The plastic skirt round a delivery robot has a free upper rim, and shoppers will kick it. Six small supports, spread round the robot, should back that rim from inside.
- Each hangs under a flat deck by two M3 screws, 16 mm apart, 45 mm inward from the skirt's outer outline. The deck's edge is 34 mm inward.
- The skirt is 3 mm thick. Its top edge is 5 mm below the deck's underside, and it leans inward by 1.5 degrees going down.
- Seen from above, the skirt's sides and ends bulge with a radius of 1000 mm. One support sits at the middle of each side. The other four sit on the front and rear, where the skirt's corner, of 140 mm radius, begins almost at the support's middle.
- The skirt is fitted last, pushed straight up from below, by feel. It must find its way past the supports and not be scratched or jammed.
- In use the skirt may give about 1 mm before it is backed.
- A kick puts 200 N inward on one support.
- 1,800 a year, indoors.

The skirt arrives from below, so the support must be a ramp as well as a stop. A strip of 3 mm 5052 aluminium, 30 mm wide at its foot, does both with two bends: a flat foot under the deck, a leg out and down at 45 degrees, and an end that turns back inward.

The outermost point is the rounded bend, about 21 mm below the deck. Its middle stands some 0.9 mm from the skirt's inner face. At the four front and rear supports a strip 30 mm wide would not clear the skirt: the corner curves in by about 0.95 mm over its half width and would touch its outer edge, and so scratch or jam the skirt. So the leg tapers from 30 mm wide just below the first bend to 16 mm just above the second, and the end stays 16 mm wide. That leaves 0.6 mm at the edge there, and 0.9 mm at the two side supports, so the skirt slides up freely and is backed after a small give. The holes remain the weakest section. The free end, 35 mm down, lies about 4 mm from the skirt and leads it on.

A kick of 200 N acts about 19 mm below the foot: 3.9 N m. At the two 3.4 mm holes the section is 23.2 × 3²/6 = 35 mm³, so the stress is about 112 MPa, against a yield near 190. Laser and press brake make it without special tools, and tumbling takes off the edges that would mark the skirt.

CAD program (CadQuery, mm):

```python
"""Rim stay."""

import cadquery as cq

CLEAR = {2: 2.4, 3: 3.4, 4: 4.5, 6: 6.6, 10: 10.5, 20: 20.5}  # clearance hole of each thread
BEND_R = {1.5: 1.5, 2: 2, 3: 4}  # inside radius for each sheet thickness


def pair(x, y):
    return [(-x, y), (x, y)]


TAB_T = 3
STAY_W = 30
STAY_END_W, STAY_TAPER = 16, (3, 21)  # the leg narrows between these distances from its first bend's corner, so that the skin's corners clear the second bend
STAY_HOLES = pair(8, 45)
STAY_BENDS = [(56, -1.5), (23, -1.5), (5.2, -19.3), (9.5, -35)]  # inward from the skin and down from the deck; the end leads the shell on


def strip(points, t):
    """The two sides, with sharp corners, of a sheet of thickness t along the mid-line through points."""
    points = [cq.Vector(*p) for p in points]
    ways = [(b - a).normalized() for a, b in zip(points, points[1:])]
    normals = [cq.Vector(-w.y, w.x) for w in ways]
    offs = [
        (m + n) * (t / 2 / (1 + m.dot(n)))
        for m, n in zip(normals[:1] + normals, normals + normals[-1:])
    ]
    return [p + o for p, o in zip(points, offs)], [p - o for p, o in zip(points, offs)]


inner, outer = strip(STAY_BENDS, TAB_T)
stay = (
    cq.Workplane("YZ", origin=(-STAY_W / 2, 0, 0))
    .polyline(inner + outer[::-1])
    .close()
    .extrude(STAY_W)
)
for side, radius in ((inner, BEND_R[TAB_T]), (outer, BEND_R[TAB_T] + TAB_T)):
    for corner in side[1:-1]:
        stay = stay.edges(cq.selectors.NearestToPointSelector((0, corner.x, corner.y))).fillet(radius)

start, end = STAY_TAPER
leg = cq.Plane(origin=(0, *STAY_BENDS[1]), xDir=(1, 0, 0), normal=(0, 1, -1))  # x runs out to the edge, y down along the leg
taper = (
    cq.Workplane(leg)
    .polyline([(STAY_W / 2, start), (STAY_W, start), (STAY_W, 2 * STAY_W), (STAY_END_W / 2, 2 * STAY_W), (STAY_END_W / 2, end)])
    .close()
    .extrude(STAY_W, both=True)
)
stay = stay.cut(taper).cut(taper.mirror("YZ"))

holes = cq.Workplane("XY").pushPoints(STAY_HOLES).circle(CLEAR[3] / 2).extrude(-TAB_T)
stay = stay.cut(holes)

result = stay
```
